Where a suction pipe enters a duct in the dock of a robot vacuum, the joint must be airtight yet come apart when the dock is serviced. The pipe is rigid, 32 mm outside, and is lowered from above into a socket 10 mm deep. The socket has a 32.3 mm bore and is 36.2 mm outside at its foot, tapering to 36 mm at its top edge. Counting from that edge, the pipe is free for well over 20 mm upward and the socket's outside for 10 mm downward. Inside there is dusty air at up to 16 kPa below the room's pressure. One goes into each dock, 100,000 a year.

The socket's bore leaves the pipe 0.15 mm all round, which lets air in. A stepped rubber sleeve over both outsides closes that gap and doesn't need either part to be precise. It is moulded in EPDM.

The lower half grips the socket over 7 mm. Its bore is 35.4 mm, so it is stretched by 0.6 to 0.7 mm. The upper half is 31.2 mm in the bore and grips the pipe with 0.8 mm of stretch. Suction inside presses both halves tighter.

Between them a shoulder rests on the socket's edge and sets the height. The wall is 2 mm. As the pipe comes down from above, where nobody can see the joint, the upper mouth opens to 33 mm and leads it in.

The model, in CadQuery:

```python
"""Riser cuff. Stretched over the duct's socket and the pipe, so that the pipe can be lifted out."""

import cadquery as cq

PIPE_D = 32

socket, pipe = PIPE_D / 2 + 1.7, PIPE_D / 2 - 0.4

# A profile of (radius, height) turned about z.
cuff = (
    cq.Workplane("XZ")
    .polyline([
        (socket, -7),
        (socket + 2, -7),
        (socket + 2, 2),
        (pipe + 2, 2),
        (pipe + 2, 7),
        (pipe + 0.9, 7),
        (pipe, 5),
        (pipe, 0),
        (socket, 0),
    ])
    .close()
    .revolve(360, (0, 0, 0), (0, 1, 0))
)

result = cuff
```
